We need the housing of a robot vacuum's left drive arm, 200,000 a year. It holds motor and gears, carries the wheel axle and swings 24° under a cover. From the axle, X runs toward the hinge, Y toward the floor, Z outboard from the wheel-side face (left-handed axes, which swing with the arm).

- Lid seam: Z 12.5.
- Axle bush 6 × 10 × 6: Z −4 to 2; felt 9 × 1.5 inboard of it.
- Gear pins 2 × 16: (7.4, −14.6) from Z −1; (22.8, −14.6), (36, −18.6) from Z 1. Gear radii 11.7, 10.6, 9.4; 12.2 on the axle.
- Motor, 24.4 across: (46.2, −25), face Z 0; M3 × 4 screws 17 apart, 2 deep at most; pinion 7.3.
- Hinge: (58.5, −7.5); pin 3.4 to 3; lugs 16 apart about Z 0.
- Spring leg: 26 N, 14.7 from the hinge at −64°, Z −13.
- Cover stops: underside at Y −1 with the wheel out; wall 20 from the hinge, at −50° with the wheel out and −74° with it in, 263 N.
- Robot's switch, wheel in: (0, −31, 5).
- Tyre: 68 across, Z −18 to −1. Wheel sleeve: 15.6 bore, 18.2 outside, Z −5.2 to −1. Round it the wheel's side plate is hollow to 45 across, down to Z −5.2, with screw heads up to Z −3, all outside 32 across; inside it the hub starts at Z −7.

Expect hair.

Every bore lies along Z and so does the mould's draw, so one ABS moulding can place them all. Walls are 1.8 mm and follow the gears in round lobes.

Moulded bores vary, so the tight fits crush a little plastic. Each pin seat has three flats that touch a 1.9 mm circle. Six ribs at the foot of a 17 mm collar centre the motor on 24.32. Pads under the motor screws are 2.3 thick, so an M3 × 4 goes 1.7 into the can, short of its limit of 2.

The bush goes in from the gear side and shuts the felt against a lip. A ring outside the wheel's sleeve keeps hair off the axle.

The hinge barrel is 15.6 long, which leaves 0.2 at each lug, and stands on two webs. A heel of the same length takes the 263 N. A finger stops the arm with the wheel out, the collar has a seat for the spring's leg, and a T-shaped striker works the switch.

The part in FreeCAD (millimetres):

```python
"""Left gear case.

Drawn as the right-hand case, at the brief's coordinates, and then mirrored: in the result Y runs away from the floor.
"""

import math
import FreeCAD as App
import Part
from FreeCAD import Vector


def polar(radius, angle):
    return Vector(radius * math.cos(math.radians(angle)), radius * math.sin(math.radians(angle)), 0)


def slope(angle):
    return math.tan(math.radians(angle))


UP = Vector(0, 0, 1)
DRAFT, BORE_DRAFT, RIB_DRAFT = 1, 0.75, 0.5
PLAY = 0.1  # end play at each thrust face
LEAD = 0.3  # lead-in chamfers
RIB = 1.2
CASE_X = 44
PLATE_HOLE_D = 15.6
PLATE_SLEEVE_T = 1.3
LID_SCREW = (2, 8, 3.8, 1.66)
PILOT = 0.82  # a thread-forming screw's pilot hole at its mouth, as a share of the thread
M3_CLEAR = 3.2
PINION_TEETH = 12
MODULES = (0.5, 0.6, 0.7, 0.8)
WHEEL_TEETH = (36, 34, 32, 29)
MESH_ANGLES = (-32, -17, 0, -63)  # from each wheel to its pinion
CENTRES = [m * (PINION_TEETH + z) / 2 for m, z in zip(MODULES, WHEEL_TEETH)]
AXLE = Vector(0, 0, 0)
GEAR_3 = AXLE + polar(CENTRES[3], MESH_ANGLES[3])
GEAR_2 = GEAR_3 + polar(CENTRES[2], MESH_ANGLES[2])
GEAR_1 = GEAR_2 + polar(CENTRES[1], MESH_ANGLES[1])
MOTOR = GEAR_1 + polar(CENTRES[0], MESH_ANGLES[0])
PIN_D = 2
PIN_FLATS, PIN_GRIP = 3, 1.9  # crush flats in the case's pin seats, and the circle that they touch
GEAR_1_WHEEL = (3.3, 6.3)
GEAR_2_PINION = (7.1, 11.7)
GEAR_3_PINION = (2.1, 7.6)
OUTPUT_Z = (2.3, 6.9)
OUTPUT_FOOT_H = 0.2
GEAR_1_RECESS = 1
PIN_Z = {1: 1, 2: 1, 3: -1}  # lower end of each gear's pin
CASE_H = 12.5
WALL = 1.8
LOBES = ((AXLE, 14.5), (GEAR_3, 14.1), (GEAR_2, 14), (GEAR_1, 12), (MOTOR, 14))  # centre and radius at the lid's seam
FLARE = CASE_H * slope(DRAFT)
COLLAR_R = LOBES[-1][1] + FLARE
BLEND, INNER_BLEND = 1, 1.2
POST_D = 6.2  # leaves the lid 0.9 of wall round its screw heads
POST_HOLE_DEPTH, POST_CORE_D, POST_CORE_DEPTH = 6.5, 2.6, 4.5
POSTS = (
    AXLE + polar(15, 82),
    GEAR_2 + polar(14.6, 97),
    MOTOR + polar(15.7, 75),
    MOTOR + polar(15.7, -62),  # swings no further out than the cover's flange
    GEAR_2 + polar(14.7, -68),
    AXLE + polar(15.2, -120),
)
LIP_W, LIP_H, LIP_GAP = 0.9, 1, 0.1
PIN_BOSS_D, PIN_FLOOR = 5, 1.2
COLLAR_L, PINION_HOLE_D = 17, 7.7
COLLAR_RIBS, COLLAR_RIB_L, COLLAR_CRUSH = 6, 6, 0.04  # crush ribs that centre the motor's can
MOTOR_WALL, MOTOR_PAD_D = 2.3, 6.6  # under the motor screws, which then go 1.7 into the can
BUSH_BOSS_D = 14.6
AXLE_HOLE_D = 6.6
CASE_BUSH = (6, 10, 6)
BUSH_GRIP, BUSH_LAND = 0.03, 2.8  # 0.3 to 0.4% of strain and under 8 MPa in the boss
SEAL_D = 9
SEAL_T = 1.5
SEAL_LIP = 1
BUSH_Z = OUTPUT_Z[0] - OUTPUT_FOOT_H - PLAY - CASE_BUSH[2]
SEAL_Z = BUSH_Z - SEAL_T
GUARD_GAP, GUARD_T, GUARD_H = 0.6, 1.3, 4.4  # a ring round the side plate's sleeve keeps hair off the axle
GUARD_BORE = PLATE_HOLE_D + 2 * (PLATE_SLEEVE_T + GUARD_GAP)
STRIKER_AT, STRIKER_L, STRIKER_T = 18, 10, 2  # from the third gear's pin: works the wheel-drop switch in the robot's wheel well
ROOT_R = 0.01  # the striker's inner corners are all but sharp at the floor, and the draft opens them out
MOTOR_D = 24.4
MOTOR_SCREW_R = 8.5
MOTOR_TURN = -16
HINGE, SWING = Vector(58.5, -7.5, 0), 24
BARREL_D, BARREL_L, HINGE_PLAY = 7.2, 15.6, 0.25  # centred on the case's floor
WEB_T, WEB_L, WEB_ANGLES = 2.2, 9, (-146, -100)  # the barrel stands on two webs, the first along the hinge's load
LUG_T = 4
LUG_GAP = 0.2
HINGE_NECK_D = 3.4
INNER_LUG_X = CASE_X - (BARREL_L / 2 + LUG_GAP + LUG_T / 2)
NOSE_T, NOSE_R, NOSE_CORNER, NOSE_AT = 2.6, 2.2, 0.6, 40.5  # stop for the wheel swung out
STOP_ANGLE, HEEL_AT, HEEL_T = -50, 20, 2.6
SPRING_WIRE = 1.5
SPRING_R = 3.75
SPRING_PITCH = 1.55
SPRING_COILS = 8
COVER_LEG = -50
ARM_LEG = -64
LEG_SEAT_AT = 14.7
LEG_SEAT_L = 2.6
SPRING_WRAP = 360 * SPRING_COILS + 180 + ARM_LEG - COVER_LEG
SPRING_L = SPRING_PITCH * SPRING_WRAP / 360
SPRING_X = INNER_LUG_X - LUG_T / 2 - 2 * LUG_GAP - SPRING_WIRE / 2 - SPRING_L  # the cover's leg
COVER_TOP = 1
COVER_WALL = 2
NOSE = Vector(NOSE_AT, COVER_TOP - COVER_WALL - NOSE_R, 0)


def placed(shape, at, angle):
    return shape.rotated(Vector(0, 0, 0), UP, angle).translated(at)


def peg(at, z0, z1, d, draft=DRAFT, seam=0):
    """A boss or a cored hole, d across at z0, that narrows toward z1. Its seam lies at the given angle."""
    height = abs(z1 - z0)
    base = Vector(at.x, at.y, min(z0, z1))
    if draft:
        start, end = d / 2, d / 2 - height * slope(draft)
        if z1 < z0:
            start, end = end, start
        shape = Part.makeCone(start, end, height, base, UP)
    else:
        shape = Part.makeCylinder(d / 2, height, base, UP)
    return shape.rotated(base, UP, seam) if seam else shape


def bore(at, z0, z1, d, draft=0, lead=LEAD):
    """A hole from its mouth at z0 to z1, with a lead-in."""
    return [
        peg(at, z0, z1, d, draft),
        peg(at, z0, z0 + math.copysign(lead + 0.1, z1 - z0), d + 2 * lead, 45),
    ]


def bush_seat(mouth, floor, bush):
    """A seat that grips a bush lightly: straight next to its floor, and drafted from there to its mouth."""
    d, land = bush[1] - BUSH_GRIP, floor + math.copysign(BUSH_LAND, mouth - floor)
    return [
        peg(AXLE, land, floor, d, 0),
        *bore(AXLE, mouth, land, d + 2 * abs(mouth - land) * slope(BORE_DRAFT), BORE_DRAFT),
    ]


def pin_seat(at, mouth, floor):
    """A seat of a gear pin's size, with flats that the pin crushes, and a lead-in."""
    corner_r = PIN_GRIP / 2 / math.cos(math.pi / PIN_FLATS)
    corners = [at + Vector(0, 0, floor) + polar(corner_r, 360 * k / PIN_FLATS) for k in range(PIN_FLATS)]
    flats = Part.Face(Part.makePolygon(corners + corners[:1])).extrude(Vector(0, 0, mouth - floor))
    return [
        peg(at, floor, mouth, PIN_D, 0, seam=180 / PIN_FLATS).common(flats),
        peg(at, mouth, mouth - LEAD - 0.1, PIN_D + 2 * LEAD, 45),
    ]


def lobed(circles, blend, z):
    """Overlapping circles with the valleys between them rounded, as a wire at height z."""
    # Stretches of the circles, grown by the blend, that lie outside all the others
    arcs = []
    for centre, radius in circles:
        reach = radius + blend
        others = [(c - centre, r + blend) for c, r in circles if c != centre]
        cuts = []
        for way, other in others:
            d = way.Length
            if abs(reach - other) < d < reach + other:
                middle = math.degrees(math.atan2(way.y, way.x))
                half = math.degrees(math.acos((d**2 + reach**2 - other**2) / (2 * d * reach)))
                cuts += [(middle - half) % 360, (middle + half) % 360]
        cuts.sort()
        for start, end in zip(cuts, cuts[1:] + [cuts[0] + 360]):
            halfway = polar(reach, (start + end) / 2)
            if all((halfway - way).Length > other for way, other in others):
                arcs.append((centre, radius, start, end))
    # Each valley is rounded about the point where two grown circles meet
    edges = []
    lift = Vector(0, 0, z)
    arc = arcs[0]
    for _ in arcs:
        centre, radius, start, end = arc
        valley = centre + polar(radius + blend, end)
        arc = min(arcs, key=lambda a: (a[0] + polar(a[1] + blend, a[2]) - valley).Length)
        edges.append(Part.makeCircle(radius, centre + lift, UP, start, end))
        edges.append(Part.makeCircle(blend, valley + lift, UP, arc[2] + 180, end + 180))
    return Part.Wire(edges)


def strut(a, b, width, z):
    """A slot's outline at height z, with its ends centred on a and b."""
    a, b = a + Vector(0, 0, z), b + Vector(0, 0, z)
    angle = math.degrees(math.atan2((b - a).y, (b - a).x))
    side = polar(width / 2, angle + 90)
    return Part.Wire([
        Part.makeCircle(width / 2, b, UP, angle - 90, angle + 90),
        Part.makeLine(b + side, a + side),
        Part.makeCircle(width / 2, a, UP, angle + 90, angle + 270),
        Part.makeLine(a - side, b - side),
    ])


def block(x, y, width, length, height, draft):
    """A drafted block from the floor's plane, centred on x and reaching back from y."""
    wires = []
    for z, inset in ((0, 0), (height, abs(height) * slope(draft))):
        left, right = x - width / 2 + inset, x + width / 2 - inset
        back, front = y - length + inset, y - inset
        corners = [Vector(left, back, z), Vector(right, back, z), Vector(right, front, z), Vector(left, front, z)]
        wires.append(Part.makePolygon(corners + corners[:1]))
    return Part.makeLoft(wires, True, True)


def striker_outline(inset, z):
    """The striker's plate and the stem behind it, with the plate's face on the Y axis."""
    stem_end, stem = -3 * STRIKER_T, STRIKER_T / 2 - inset
    root, root_x, root_y = ROOT_R + inset, -STRIKER_T - ROOT_R, STRIKER_T / 2 + ROOT_R
    corner, back, front, side = NOSE_CORNER - inset, NOSE_CORNER - STRIKER_T, -NOSE_CORNER, STRIKER_L / 2 - NOSE_CORNER
    first = last = Vector(stem_end, -stem, z)
    edges = []
    for x, y, radius, start, end in (
        (root_x, -root_y, root, 90, 0),
        (back, -side, corner, 180, 270),
        (front, -side, corner, 270, 360),
        (front, side, corner, 0, 90),
        (back, side, corner, 90, 180),
        (root_x, root_y, root, 360, 270),
    ):
        centre = Vector(x, y, z)
        edges.append(Part.makeLine(last, centre + polar(radius, start)))
        edges.append(Part.makeCircle(radius, centre, UP, min(start, end), max(start, end)))
        last = centre + polar(radius, end)
    edges.append(Part.makeLine(last, Vector(stem_end, stem, z)))
    edges.append(Part.makeLine(Vector(stem_end, stem, z), first))
    return Part.Wire(edges)


def case_outline(more, z):
    return lobed([(centre, radius + more) for centre, radius in (*LOBES, *((post, POST_D / 2) for post in POSTS))], BLEND - more, z)


def case_room(more, z):
    return lobed([(centre, radius - WALL + more) for centre, radius in LOBES], INNER_BLEND - more, z)


def make_right_case():
    case = Part.makeLoft([case_outline(FLARE, 0), case_outline(0, CASE_H)], True, True)
    # Motor collar with the seat for the spring's leg
    case = case.fuse(peg(MOTOR, 0, -COLLAR_L, 2 * COLLAR_R))
    proud = (CASE_X - SPRING_X - SPRING_L) * slope(DRAFT)
    seat = block(LEG_SEAT_AT, proud - SPRING_R - SPRING_WIRE / 2, LEG_SEAT_L, LEG_SEAT_L, 1 - COLLAR_L, DRAFT)
    case = case.fuse(placed(seat, HINGE, ARM_LEG))
    # Hinge barrel and the heel that meets the cover's back wall
    for way in (1, -1):
        end = way * BARREL_L / 2
        barrel = peg(HINGE, 0, end, BARREL_D, seam=WEB_ANGLES[0])
        for angle in WEB_ANGLES:
            foot = HINGE + polar(WEB_L, angle)
            end_t = WEB_T - BARREL_L * slope(RIB_DRAFT)
            barrel = barrel.fuse(Part.makeLoft([strut(HINGE, foot, WEB_T, 0), strut(HINGE, foot, end_t, end)], True, True))
        case = case.fuse(barrel)
        heel = block(HEEL_AT, 0, HEEL_T, 3 * HEEL_T, end, RIB_DRAFT)
        case = case.fuse(placed(heel, HINGE, STOP_ANGLE - SWING))
    # Finger that meets the cover with the wheel swung out
    reach = NOSE - MOTOR
    finger = Part.makeBox(reach.Length, 2 * NOSE_R, NOSE_T, Vector(0, -NOSE_R, -NOSE_T))
    finger = placed(finger, MOTOR, math.degrees(math.atan2(reach.y, reach.x)))
    nose = Part.makeBox(2 * NOSE_R, 2 * NOSE_R, NOSE_T, NOSE - Vector(NOSE_R, NOSE_R, NOSE_T))
    nose = nose.makeFillet(NOSE_CORNER, [e for e in nose.Edges if e.BoundBox.ZLength > NOSE_T / 2])
    case = case.fuse(finger.fuse(nose))
    # Striker for the robot's wheel-drop switch, level with the wheel pushed in
    striker = Part.makeLoft([striker_outline(0, 0), striker_outline(STRIKER_L * slope(DRAFT), STRIKER_L)], True, True)
    case = case.fuse(placed(striker, GEAR_3 + polar(STRIKER_AT, -90 - SWING), -90 - SWING))
    # Bores for the motor and the hinge pin
    case = case.cut(peg(MOTOR, 0, -COLLAR_L - 1, MOTOR_D + 0.1, -DRAFT))
    case = case.cut(peg(MOTOR, -COLLAR_L, 1 - COLLAR_L, MOTOR_D + 1.3, 45))
    ribs = []
    for k in range(COLLAR_RIBS):
        angle = MESH_ANGLES[0] + 360 * k / COLLAR_RIBS
        ribs.append(peg(MOTOR + polar((MOTOR_D + RIB) / 2 - COLLAR_CRUSH, angle), 0, -COLLAR_RIB_L, RIB, RIB_DRAFT, seam=angle))
    case = case.multiFuse(ribs)
    case = case.cut(bore(HINGE, -BARREL_L / 2, BARREL_L / 2, HINGE_NECK_D + HINGE_PLAY, BORE_DRAFT))
    # Gear room with the rebate for the lid's lip
    case = case.cut(Part.makeLoft([case_room((WALL - CASE_H) * slope(DRAFT), WALL), case_room(0, CASE_H)], True, True))
    case = case.cut(Part.Face(case_room(LIP_W - LIP_GAP, CASE_H)).extrude(Vector(0, 0, -LIP_H - PLAY)))
    for post in POSTS:
        case = case.cut([
            *bore(post, CASE_H, CASE_H - POST_HOLE_DEPTH, PILOT * LID_SCREW[0], BORE_DRAFT, 0.15),
            peg(post, 0, POST_CORE_DEPTH, POST_CORE_D, DRAFT),
        ])
    # Axle: from the wheel's side come hair guard, lip, felt and bush; the bush goes in from inside and shuts the felt in
    guard = peg(AXLE, 0, -GUARD_H, GUARD_BORE + 2 * GUARD_T, DRAFT).cut(peg(AXLE, 0, -GUARD_H, GUARD_BORE, -DRAFT))
    case = case.multiFuse([guard, peg(AXLE, 0, SEAL_Z - SEAL_LIP, BUSH_BOSS_D, DRAFT)])
    case = case.cut(bush_seat(WALL, BUSH_Z, CASE_BUSH))
    case = case.cut(peg(AXLE, SEAL_Z, BUSH_Z, SEAL_D, -DRAFT))
    case = case.cut(bore(AXLE, SEAL_Z - SEAL_LIP, SEAL_Z, AXLE_HOLE_D))
    # Gear pin seats
    case = case.fuse(peg(GEAR_3, 0, PIN_Z[3] - PIN_FLOOR, PIN_BOSS_D, DRAFT))
    for at, top, bottom in ((GEAR_1, GEAR_1_WHEEL[0] + GEAR_1_RECESS, PIN_Z[1]), (GEAR_2, GEAR_2_PINION[0], PIN_Z[2]), (GEAR_3, GEAR_3_PINION[0], PIN_Z[3])):
        case = case.fuse(peg(at, WALL, top - PLAY, PIN_BOSS_D, DRAFT))
        case = case.cut(pin_seat(at, top - PLAY, bottom))
    # Face of a size 370 motor: two M3 screws 17 apart; the collar centres its can, and its pinion passes through
    case = case.cut(bore(MOTOR, 0, WALL, PINION_HOLE_D))
    for way in (90, -90):
        screw, toward_wall = (MOTOR + polar(r, MOTOR_TURN + way) for r in (MOTOR_SCREW_R, MOTOR_SCREW_R + WALL))
        pad = Part.Face(strut(screw, toward_wall, MOTOR_PAD_D, WALL)).extrude(Vector(0, 0, MOTOR_WALL - WALL))
        case = case.fuse(pad)
        case = case.cut(peg(screw, 0, MOTOR_WALL, M3_CLEAR, 0))
    return case.removeSplitter()


result = make_right_case().mirror(Vector(0, 0, 0), Vector(0, 1, 0))
Part.show(result)
```
